Beside the lid of an outdoor robot runs a black roof rail; this is its rear length on the left. It must seat the lid's seal, lead rain forward, carry an antenna and help hold the cowl down. x runs left from the centre plane, y rearward, z up from the floor. The roof is an arc of radius 3,000 with its crest at y 570, z 810. The lid's edge is at x 230.5, its underside 4 mm below the arc; the foam seal is 9 wide and 6 high, to be squeezed by about a quarter. The front rail ends at y 190, with a drain further on; a shelf 13.1 below the arc runs on from it under this rail to y 198, between x 219 and 273. The cowl's side tile meets this one at x 283 and offers a shelf 13.1 below the arc. A rear wall stands at y 378; outside x 231 its top is 14 below the arc, and the rail runs on over it to y 465. The cargo tub reaches x 212. The frame's top is at z 725, with an M5 thread at x 200, y 368. The antenna's M10 socket belongs at x 263, y 266. Two a year.

Rain settles the section. A channel 41 mm wide and 10 deep follows the roof's arc, which falls 22 mm from the rail's rear end to its front, so water runs to the drain by itself. A 6 mm ridge keeps it from the lid.

Inside the ridge, a ledge lies 8.4 mm below the arc. That leaves 4.4 mm under the lid for the 6 mm seal, a squeeze of 27%.

A 3 mm web drops from the ledge to the height of the frame's top at x 214, closing the bay beside the tub with 2 mm to spare. Ledge and web stop at y 377, just ahead of the rear wall. A foot, 6 mm thick, takes the M5 screw.

The antenna stands in a 10.2 mm hole in the channel's 3 mm floor. Rain runs past it, and through the 0.1 mm round its thread water would creep in and down the lead. So the socket's flange is bedded in a full ring of neutral-cure silicone, which doesn't corrode the metal, and the nut below is tightened while that is wet. The flange is 18 mm across, which leaves the silicone 3.9 mm of floor all round the hole.

Channel, web and foot on a curved line would be several pieces in sheet. Sintered in PA12 they are one, 275 mm long, painted black with the glue faces masked.

The model, in CadQuery:

```python
"""Left rear rail. The spout, the cord's eye, the lap and the finger well belong to the front rails, and aren't built here."""

import math
import cadquery as cq

CLEAR = {3: 3.4, 4: 4.5, 5: 5.5, 6: 6.6, 8: 9}  # clearance holes, ISO 273 medium
WALL = 3  # of all printed tiles, the lid's skin and the side panels
BOND = 0.1
ROOF_R, ROOF_Y, ROOF_Z = 3000, 570, 810  # the roof is an arc with this crest
LID_X = 232  # side of the roof opening
RAIL_X, RAIL_SPLIT_Y, RAIL_END_Y = 283, 190, 465
RAIL_SINK, RIDGE_W, RAIL_LIP = 10, 6, (4, 0.5)
LEDGE_X, LEDGE_SINK, LEDGE_END_Y = 214, 8.4, 377  # the lid's seat
FEET_Y, FOOT_HALF = (6, 368), 9  # ahead of the tub and behind it, so that it lifts out
STOP_X = 263
ANTENNA_Y = 266
ANTENNA_HOLE = 10.2  # the socket's flange is bedded in silicone over it
TOP_X = 200
TOP_Z = 725
FOOT_T = 6


def roof_z(y, over=0):
    """Height of the roof's arc, or of a parallel to it."""
    return ROOF_Z - ROOF_R + math.sqrt((ROOF_R + over) ** 2 - (y - ROOF_Y) ** 2)


y0 = RAIL_SPLIT_Y + BOND
y1 = RAIL_END_Y
roof_center = (0, ROOF_Y, ROOF_Z - ROOF_R)

lip_w, lip_h = RAIL_LIP
floor = -RAIL_SINK - WALL

# the rail's section, revolved about the centre of the roof's arc and trimmed to length
tile = (
    cq.Workplane("XZ", origin=roof_center)
    .moveTo(LEDGE_X, ROOF_R + floor)
    .lineTo(LEDGE_X, ROOF_R - LEDGE_SINK)
    .lineTo(LID_X, ROOF_R - LEDGE_SINK)
    .lineTo(LID_X, ROOF_R - 1)
    .tangentArcPoint((1, 1))
    .lineTo(LID_X + RIDGE_W - 1, ROOF_R)
    .tangentArcPoint((1, -1))
    .lineTo(LID_X + RIDGE_W, ROOF_R - RAIL_SINK)
    .lineTo(RAIL_X - lip_w, ROOF_R - RAIL_SINK)
    .lineTo(RAIL_X - lip_w, ROOF_R + lip_h - 1)
    .tangentArcPoint((1, 1))
    .lineTo(RAIL_X - 1, ROOF_R + lip_h)
    .tangentArcPoint((1, -1))
    .lineTo(RAIL_X, ROOF_R + floor)
    .close()
    .revolve(10, (0, 0), (1, 0))
)
tile = tile.intersect(cq.Workplane(origin=(0, y0, 600)).box(400, y1 - y0, 300, centered=False))
tile = tile.cut(cq.Workplane(origin=(0, LEDGE_END_Y, 600)).box(LID_X, 600 - LEDGE_END_Y, 300, centered=False))

# web under the ledge, and its foot
y = FEET_Y[1]
web = cq.Workplane(origin=(LEDGE_X, y0, TOP_Z)).box(WALL, LEDGE_END_Y - y0, 820 - TOP_Z, centered=False)
foot = (
    cq.Workplane("XZ", origin=(0, y + FOOT_HALF, 0))
    .moveTo(TOP_X - 9, TOP_Z)
    .lineTo(LEDGE_X + 7, TOP_Z)
    .lineTo(LEDGE_X + 7, roof_z(y + 40))
    .lineTo(LEDGE_X + 1, roof_z(y + 40))
    .lineTo(LEDGE_X + 1, TOP_Z + FOOT_T + 6)
    .tangentArcPoint((-6, -6))
    .lineTo(TOP_X - 9, TOP_Z + FOOT_T)
    .close()
    .extrude(2 * FOOT_HALF)
)
below = cq.Workplane("YZ", origin=roof_center).circle(ROOF_R + floor + 1).extrude(400)
tile = tile.union(web.union(foot).intersect(below))
tile = tile.cut(cq.Workplane(origin=(TOP_X, y, TOP_Z)).circle(CLEAR[5] / 2).extrude(FOOT_T))

# antenna hole, square to the roof
z = roof_z(ANTENNA_Y, -RAIL_SINK)
antenna = cq.Plane(
    origin=(STOP_X, ANTENNA_Y, z),
    xDir=(1, 0, 0),
    normal=(0, ANTENNA_Y - ROOF_Y, z - (ROOF_Z - ROOF_R)),
)
tile = tile.cut(cq.Workplane(antenna).circle(ANTENNA_HOLE / 2).extrude(-2 * WALL))

result = tile
```
